Please draw the piece that carries a small pneumatic wheel on its axle.

Start from the spacer's face that it stands against, z outwards, mm. The axle is 12 across up to z 12, then M8 for another 12; an 8 mm high flange nut clamps everything. A 4 × 4 × 10 key lies in the axle from z 1 to 11 and stands 1.5 above its surface.

The wheel's disc is 3 thick in all. Its inner face must lie at z 5 and is flat out to 63 across. It has a 22.5 bore and four 5.5 holes on a circle of 48. Midway between those, four screw heads, 7.6 across and 2.2 high, stand out towards you.

Peak torque is 4 N m. The wheel carries 58 N, and up to 46 N sideways at a radius of 80. Wet roads; 800 a year.

The wheel must run true, so its seat, pilot and bore should come from one chucking. I turn it from 11SMnPb30, which also taps and broaches cleanly, and plate it in black zinc.

The flange is 60 across and 5 thick, which puts the wheel's face at z 5 and stays on the flat part of the disc. Four M5 threads run through it, so wheel screws go in from outside. Between them, four 8.5 holes swallow the screw heads, and the disc lies flat.

A 22 pilot enters the wheel's bore. The hub is 14 long, 2 more than the axle's plain part, so the nut clamps the hub and not the axle's shoulder.

The keyway leaves about 3 of metal under the pilot's surface. At 4 N m the key pushes with 667 N over 1.5 × 6 of straight side, or 74 MPa.

The part in CadQuery (millimetres):

```python
"""Hub."""

import cadquery as cq

BEARING_BORE = 12
HUB_D = 60
HUB_T = 5
HUB_PILOT_D = 22
HUB_L = 14
WHEEL_PCD = 48
TIE_ROOM = 8.5  # the hub's holes round the heads of the rim's tie screws
KEY = 4
KEY_SEAT = 2.5
LEAD_IN = 0.5


def turned(*points):
    """Round piece from its half section, as (radius, height)."""
    return cq.Workplane("XZ").polyline(points).close().revolve(360, (0, 0, 0), (0, 1, 0))


r, pilot, bore, c = HUB_D / 2, HUB_PILOT_D / 2, BEARING_BORE / 2, LEAD_IN
hub = turned((bore + c, 0), (r - c, 0), (r, c), (r, HUB_T - c), (r - c, HUB_T), (pilot, HUB_T), (pilot, HUB_L - c), (pilot - c, HUB_L),
             (bore + c, HUB_L), (bore, HUB_L - c), (bore, c))
keyway = cq.Workplane("XY").box(bore + KEY - KEY_SEAT + 0.3, KEY, HUB_L, centered=(False, True, False))
screws = cq.Workplane("XY").polarArray(WHEEL_PCD / 2, 45, 360, 4).circle(5 / 2).extrude(HUB_L)  # M5
ties = cq.Workplane("XY").polarArray(WHEEL_PCD / 2, 0, 360, 4).circle(TIE_ROOM / 2).extrude(HUB_L)

result = hub.cut(keyway).cut(screws).cut(ties)
```
